Inside a watertight camera probe, a chassis has to hold the camera and its circuit board to the nose cap, so that all of them turn together when the nose is screwed into its tube. The datum is the nose cap's rear face, on the probe's axis. The face has a 22 mm bore and two M3 threads, 14 mm to left and right. Two standoffs from the camera end at this face, 5 mm to left and right, with M2 threads. The camera's 3 mm lead comes through 5.5 mm above the axis, and a light lead leaves the face 14.8 mm above it. The board is 100 x 22 x 1.6 mm, with M3 fixing holes 90 mm apart along its length. Everything must slide into a tube of 36 mm bore. The probe is knocked against well casings. Yearly need: 600.

One bent sheet can do both jobs: a foot on the nose and a long web for the board. I choose 1.5 mm 5052 aluminium, which bends without cracking at a 1.5 mm inside radius, laser cut, with the holes for its standoffs drilled.

The foot is 22 mm wide, with two rounded wings that reach 17.5 mm from the axis. They carry the 3.4 mm holes for the nose screws and still clear the tube by 0.5 mm. Two 2.4 mm holes take the camera's screws, and a 6 mm hole leaves room for a grommet round the lead. The foot ends 11 mm above the axis, below the light lead.

The web lies 9.5 mm below the axis and is 135 mm long. Its corners are 14.5 mm from the axis, so they pass the tube with 3.5 mm to spare. Two 4.2 mm holes, 90 mm apart, take pressed-in standoffs, which hold the board near the middle of the tube, where it is widest.

CAD program (CadQuery, mm):

```python
"""Carrier. Chassis on the nose cap, so that camera, light and board turn as one when the nose is screwed in"""

import cadquery as cq

PROBE_BORE = 36
CAMERA_POST_X = 5
CAMERA_LEAD_Y = 5.5
CARRIER_L, CARRIER_W, CARRIER_T, CARRIER_Y, CARRIER_SCREW_X = 135, 22, 1.5, -9.5, 14
PROBE_BOARD_Z = 78
PROBE_BOARD_HOLE = 45

# Bent sheet, with an inner bend radius of CARRIER_T
carrier = (
    cq.Workplane("YZ")
    .moveTo(CARRIER_Y, CARRIER_L)
    .lineTo(CARRIER_Y, 2 * CARRIER_T)
    .tangentArcPoint((2 * CARRIER_T, -2 * CARRIER_T))
    .lineTo(CARRIER_W / 2, 0)
    .lineTo(CARRIER_W / 2, CARRIER_T)
    .lineTo(CARRIER_Y + 2 * CARRIER_T, CARRIER_T)
    .tangentArcPoint((-CARRIER_T, CARRIER_T))
    .lineTo(CARRIER_Y + CARRIER_T, CARRIER_L)
    .close()
    .extrude(CARRIER_W / 2, both=True)
    .edges("|Z")
    .edges(">Y")
    .fillet(3)
)

carrier = carrier.union(cq.Workplane("XY").slot2D(PROBE_BORE - 1, 8).extrude(CARRIER_T))

floor = cq.Workplane("XY", origin=(0, 0, CARRIER_T))
carrier = carrier.copyWorkplane(floor).pushPoints([(0, CAMERA_LEAD_Y)]).hole(6)
for x, d in ((CAMERA_POST_X, 2.4), (CARRIER_SCREW_X, 3.4)):
    carrier = carrier.copyWorkplane(floor).pushPoints([(-x, 0), (x, 0)]).hole(d)

carrier = (
    carrier.copyWorkplane(cq.Workplane("XZ", origin=(0, CARRIER_Y, 0)))
    .pushPoints([(0, PROBE_BOARD_Z + s * PROBE_BOARD_HOLE) for s in (-1, 1)])
    .hole(4.2)
)

result = carrier
```
